Eight coils must be kept off a stator's iron at its front end, and the same part should lead the rotor in during assembly. It covers half of the stack's depth; another part covers the rear half.

Datum: the stack's front face and axis. The stack is 53.5 mm long with a 38.16 mm bore. Its eight poles are 6.5 mm wide; the shoes' backs lie at 20.9 mm and the flat slot bottoms at 26.7 mm. Each coil, wound in place under tension, builds up 3.6 mm at the shoe and 4.9 mm at the slot bottom.

In front lies a bracket room 7 mm deep and 54.2 mm across flats at its floor. Bracket ribs up to 5 mm wide stand on the pole centrelines, out to radius 20. The rotor measures 38.00 mm, so it has 0.08 mm all round.

Coils reach about 110 °C at 48 V. Quantity: 20,000 a year.

One moulding in flame-retardant PA6 lines the front half of all eight slots and forms that end of each coil's bobbin. The grade's long-term rating at 110 °C must be confirmed.

The liners are 0.65 mm thick and 26.4 mm deep, so two halves leave 0.7 mm between them for the stack's tolerance. They taper by 0.5° to leave the mould, and grip the iron by only 0.02 mm at the stack's face; the windings hold the part afterwards. A 2 mm radius in the corner between two coils leads the melt down the thin liner.

An inner wall 4.6 mm high keeps the turns out of the bore. The outer wall rises to 6.3 mm behind each coil, above its 5.7 mm head, and stops 0.7 mm short of the room's floor.

Two sloping ribs on each pole, clear of the bracket's ribs, end 0.1 mm outside the bore. They bring the rotor to within 0.2 mm of centre before it reaches the teeth. That is not enough to lead it in: the gap is 0.08 mm, so a rotor lying against the ribs still strikes the teeth by about 0.1 mm. Ribs that led it all the way would have to stand in that gap, and a nylon moulding of this size can't be held so closely. The last step is therefore asked of the assembly fixture's designer: to hold stack and rotor centred to better than 0.08 mm, with guide pins in the stack's screw holes, before the rotor enters the bore. The ribs only bring the rotor near, and stay out of the gap.

CAD program (build123d, mm):

```python
"""Front insulator."""

import math
from types import SimpleNamespace as Sizes
from build123d import *

LEAD_IN = 0.3
SHEET = 0.5
POLES, TEETH = 8, 50
TOOTH_PITCH = 360 / TEETH
MOTOR = Sizes(
    sheets=107,
    rotor_d=38, gap=0.08, hub_d=12, index_r=12,
    teeth=6, pitch=6.9,  # a 24th closer than the rotor's, which cancels the detent torque
    groove_d=1.5, pole_w=6.5, shoe=20.9, slot=26.7,
    wall=0.65, liner=26.4, flange_w=14.8, end_plate=0.8,  # insulator
    wire=0.71, build=(3.6, 4.9),  # 30 turns, thicker toward the slot's bottom, leave 2.3 for the needle
    sense=(1, 1, -1, -1, 1, 1, -1, -1),  # by the way in which each pole is wound
    pin_d=1, pin_l=7, pin_at=(19.8, 5.4), pin_hole=1.25, boss_d=2.6, wraps=2,  # terminal pins
    post_r=27, board_t=1, board_d=51.8, board_bore=38, tab_r=29.7, tab_w=14.2,  # junction board
    header_at=25, header_h=2, plug_back=4.2, lead_pitch=2, lead_d=1.2,  # AWG 22 phase leads
)
RESOLVER = Sizes(
    sheets=8, rotor_d=24, gap=0.12, hub_d=8, index_r=7.5,
    teeth=4, pitch=TOOTH_PITCH, groove_d=0.8, pole_w=3, shoe=13.6, slot=18.5,
    wall=0.7, liner=1.8, flange_w=8.6, end_plate=0.7,  # bobbin
    wire=0.07, build=(1.4, 1.4),  # 300 turns a pole
    sense=(1, -1, 1, -1, 1, -1, 1, -1),  # all poles are wound alike, and the sensor board reverses the odd ones
    pin_d=0.6, pin_l=3.8, pin_at=(13.1, 2.5), pin_hole=0.9, boss_d=2, wraps=6,  # terminal pins
    post_r=18.2, board_t=0.8, board_d=37, board_bore=9, tab_r=21.2, tab_w=8.2,  # sensor board
    header_at=18, header_h=1.4, plug_back=2.9, lead_pitch=1.2, lead_d=0.6,  # AWG 28 sensor leads
)
LINER_DRAFT, LINER_GRIP, WIND_PLAY = 0.5, 0.02, 0.02
LINER_CORNER_R = 2  # the thicker corner between two coils leads the melt down the liner
PIN_PROUD = 0.8
PIN_GRIP = 0.04
for core in (MOTOR, RESOLVER):
    core.length = core.sheets * SHEET
    core.bore = core.rotor_d + 2 * core.gap
    core.stand_off = core.wall + core.liner * math.tan(math.radians(LINER_DRAFT)) + WIND_PLAY  # from the iron to the winding
    core.flange_h = core.end_plate + core.build[0] + 0.2  # height of the insulator's inner wall
    core.rim = core.end_plate + core.build[1] + 0.6  # and of its outer wall, which keeps the coils' heads off the bracket
    core.board_at = core.flange_h + core.wraps * core.wire + 0.2  # the wire is wrapped on the pins under the board
    core.pin_foot = core.board_at + core.board_t + PIN_PROUD - core.pin_l
WALL_GROWN, CHEEK_W = 0.2, 13  # above the stack the insulator's walls are thicker, and the outer one is high only behind the coils
GUIDE_PLAY, GUIDE_SLOPE = 0.1, 30  # ribs on the front insulators bring the rotors only roughly to the bores' centres
POST_D = 1.3
POST_RIB_W = 2
POST_HEAD_D, POST_HEAD_H = 2.4, 0.6  # heat-staked over the board
POST_ANGLES = (67.5, 157.5, 202.5, 292.5)
UP = (Align.CENTER, Align.CENTER, Align.MIN)


def tan(degrees):
    return math.tan(math.radians(degrees))


def turned(point, degrees):
    """A corner (x, y, and perhaps its radius) turned about the axis."""
    c, s = math.cos(math.radians(degrees)), math.sin(math.radians(degrees))
    return (point[0] * c - point[1] * s, point[0] * s + point[1] * c, *point[2:])


def across_slot(half):
    """A slot's outline from the corners on its first pole's side; the last one lies on the slot's middle."""
    return half + [turned((x, -y, *r), 360 / POLES) for x, y, *r in half[-2::-1]]


def outline(corners):
    """A face through corners (x, y) or (x, y, radius)."""
    with BuildSketch(mode=Mode.PRIVATE) as sketch:
        Polygon(*[c[:2] for c in corners], align=None)
        for radius in sorted({c[2] for c in corners if len(c) > 2}):
            spots = [c[:2] for c in corners if c[2:] == (radius,)]
            fillet([v for v in sketch.vertices() if any(math.dist((v.X, v.Y), s) < 1e-4 for s in spots)], radius)
    return sketch.sketch.face()


def octagon(across, radius, diagonal=None):
    half = across / 2
    side = (diagonal or across) / math.sqrt(2) - half
    return outline([turned((half, y, radius), 90 * k) for k in range(4) for y in (-side, side)])


def drafted(face, start, end, draft):
    """A prism of the face from z = start to end, which narrows on the way by its draft."""
    prism = Solid.extrude(Pos(0, 0, start) * face, (0, 0, end - start))
    sides = [f for f in prism.faces() if abs(f.normal_at().Z) < 0.5]
    return prism.draft(sides, Plane((0, 0, start), z_dir=(0, 0, end - start)), draft) if draft else prism


def post_rib(core):
    """The rib in a slot's corner that carries one of the board's posts."""
    half, back = POST_RIB_W / 2, core.slot / math.cos(math.pi / POLES) - 0.7
    return outline([(core.post_r - half, -half, 0.7), (back, -half), (back, half), (core.post_r - half, half, 0.7)])


def winding_rooms(core, posts):
    """The inside of each slot's liner, out through its opening."""
    pole, t, flange = core.pole_w / 2, core.wall, core.flange_w / 2
    plain = outline(across_slot([
        (core.shoe - 0.6, flange), (core.shoe + t, flange), (core.shoe + t, pole + t), (core.slot - t, pole + t), (core.slot - t, (core.slot - t) * tan(22.5), LINER_CORNER_R)]))
    ribbed = plain - Rot(0, 0, 180 / POLES) * post_rib(core)
    return [drafted(Rot(0, 0, 360 / POLES * k) * (ribbed if posts and 360 / POLES * (k + 0.5) in POST_ANGLES else plain), 0, -core.liner, LINER_DRAFT)
            for k in range(POLES)]


def pin_boss(core):
    """On a pole's inner flange, at y = 0, with the blind hole for a terminal pin."""
    x, half, back = core.pin_at[0], core.boss_d / 2, core.shoe + core.wall / 2
    hole = (core.pin_d - PIN_GRIP) / 2
    with BuildPart(mode=Mode.PRIVATE) as boss:
        add(drafted(outline([(x - half, -half, half - 0.1), (back, -half), (back, half), (x - half, half, half - 0.1)]), 0, core.flange_h, LINER_DRAFT))
        with Locations((x, 0, core.pin_foot)):
            Cylinder(hole, core.flange_h, align=UP, mode=Mode.SUBTRACT)
    return boss.part


def guide_rib(core):
    """On a pole's inner flange, at y = 0: it slopes down to just outside the bore."""
    half, back = core.wall / 2 + 0.05, core.shoe + core.wall / 2
    edge = math.sqrt((core.bore / 2 + GUIDE_PLAY) ** 2 - (core.pin_at[1] - half) ** 2)
    low = max(core.flange_h - (core.shoe - edge) / tan(GUIDE_SLOPE), core.wall)
    side = outline([(edge, 0), (back, 0), (back, core.flange_h), (core.shoe - 0.2, core.flange_h), (edge, low)])
    return drafted(Pos(core.shoe, 0) * Face.make_rect(core.shoe, 2 * half), 0, core.flange_h, LINER_DRAFT) & Solid.extrude(Plane.XZ.offset(-1) * side, (0, -2, 0))


core = MOTOR
posts = False
staked = True

pole, t, flange, top = core.pole_w / 2, core.wall, core.flange_w / 2, core.board_at if posts else core.rim
slot = across_slot([(core.shoe, flange + 0.3), (core.shoe, pole - LINER_GRIP, 0.5), (core.slot, pole - LINER_GRIP, 0.5), (core.slot, core.slot * tan(22.5), 1.2)])
with BuildPart() as half:
    # outer wall
    add(drafted(octagon(2 * (core.slot + WALL_GROWN), 1.2), 0, top, LINER_DRAFT))
    add(drafted(octagon(2 * (core.slot - t), LINER_CORNER_R), 0, top, -LINER_DRAFT), mode=Mode.SUBTRACT)
    if top > core.flange_h + 1:
        corner = outline(across_slot([(core.shoe, CHEEK_W / 2), (core.slot + 1, CHEEK_W / 2), (core.slot + 1, (core.slot + 1) * tan(22.5))]))
        with PolarLocations(0, POLES):
            add(drafted(corner, top, core.flange_h, LINER_DRAFT), mode=Mode.SUBTRACT)
    # on each pole a saddle and an inner flange, with two bosses or guide ribs
    saddle = outline([(-pole - t, 0), (pole + t, 0), (pole + t, core.end_plate, 0.6), (-pole - t, core.end_plate, 0.6)])
    inner = core.shoe - WALL_GROWN
    with PolarLocations(0, POLES):
        add(Solid.extrude(Plane.YZ.offset(core.shoe + t / 2) * saddle, (core.slot - core.shoe - t, 0, 0)))
        add(drafted(outline([(inner, -flange), (core.shoe + t, -flange), (core.shoe + t, flange), (inner, flange)]), 0, core.flange_h, LINER_DRAFT))
        with GridLocations(0, 2 * core.pin_at[1], 1, 2):
            add(pin_boss(core) if posts else guide_rib(core))
    # the liners
    with BuildPart(mode=Mode.PRIVATE) as liners:
        with PolarLocations(0, POLES):
            add(drafted(outline(slot), 0, -core.liner, LINER_DRAFT))
        add(winding_rooms(core, posts), mode=Mode.SUBTRACT)
    add(liners.part)
    if posts:
        with Locations(*[Rot(0, 0, a) for a in POST_ANGLES]):
            add(drafted(post_rib(core), 0, top, LINER_DRAFT))
        with Locations(*[(*turned((core.post_r, 0), a), top) for a in POST_ANGLES]):
            Cylinder(POST_D / 2, core.board_t, align=UP)
            with Locations((0, 0, core.board_t)):
                if staked:
                    Cylinder(POST_HEAD_D / 2, POST_HEAD_H, align=UP)
                else:
                    Cylinder(POST_D / 2, POST_HEAD_H * (POST_HEAD_D / POST_D) ** 2, align=UP)
        chamfer(half.edges().group_by(Axis.Z)[-1], LEAD_IN)

result = half.part
```
